- Closes the outer side of a robot wrist's bend reducer and carries the free end of the reducer's drive shaft.
- z runs outward along the bend axis from the wrist centre.
- The reducer's flange is Ø190 with its face at z 100, and twelve M6 screws on Ø172 clamp it together with this piece.
- A round lip, Ø140, stands up from that face to z 104; the reducer's input, Ø46, reaches z 106.
- Shaft end: bearing 6002 (15 x 32 x 9), z 116 to 125, about 1 kN radial, 2,920 rpm.
- The room inside holds grease and needs a port for it. Outside are welding dust and splashes.
- 200 are needed a year.

The bearing must run true to the reducer, so the cover centres on the reducer's own lip: a Ø140 recess, 5 deep, goes over it. Recess and bearing seat are turned from the same side and stay in line.

Every surface but the holes is round, so it is turned from 6061-T6. Aluminium keeps the wrist light, and no pattern is needed.

- The flange is Ø190 and 7 thick under the twelve screws.
- Inside, a Ø112 room clears the input and holds grease. Liquid gasket between the cover's flange and the reducer's keeps the grease in, and dust and splashes out.
- The bearing's seat is Ø32.01, so the ring pushes home by hand.
- A Ø26 recess beyond the seat keeps the shaft and inner ring off the end wall, which is 3 mm thick there and closed, so no shaft seal is needed.
- The outside tapers from Ø156 to Ø112.
- An M10 x 1 port in the end face, 40 off centre, breaks into the grease room.

The model, in CadQuery:

```python
"""Bend cover."""

import cadquery as cq

LEAD_IN = 0.5
SLIDE = 0.01  # a bearing ring that is pushed home by hand, or floats
CLEAR = {6: 6.6}
PORT = 10
PORT_PITCH = 1
PORT_THREAD = 11

SEAT = (32 + SLIDE) / 2

# (radius, z) of the turned section, with a chamfer on each square corner that stands out
BEND_COVER = [
    (0, 130),
    (56, 130),
    (78, 107),
    (95 - LEAD_IN, 107),
    (95, 107 - LEAD_IN),
    (95, 100 + LEAD_IN),
    (95 - LEAD_IN, 100),
    (70 + LEAD_IN, 100),
    (70, 100 + LEAD_IN),
    (70, 105),
    (56 + LEAD_IN, 105),
    (56, 105 + LEAD_IN),
    (56, 116),
    (SEAT + LEAD_IN, 116),
    (SEAT, 116 + LEAD_IN),
    (SEAT, 126),
    (13 + LEAD_IN, 126),
    (13, 126 + LEAD_IN),
    (13, 127),
    (0, 127),
]

cover = cq.Workplane("XZ").polyline(BEND_COVER).close().revolve(360, (0, 0, 0), (0, 1, 0))

# Case bolts
cover = (
    cover.copyWorkplane(cq.Workplane("XY", origin=(0, 0, 107)))
    .polarArray(86, 15, 360, 12)
    .hole(CLEAR[6], 7)
)

# Plug port: the thread, and its pilot through to the inside
result = (
    cover.copyWorkplane(cq.Workplane("XY", origin=(0, 0, 130)))
    .pushPoints([(0, -40)])
    .hole(PORT - PORT_PITCH, 15)
    .copyWorkplane(cq.Workplane("XY", origin=(0, 0, 130)))
    .pushPoints([(0, -40)])
    .hole(PORT, PORT_THREAD)
)
```
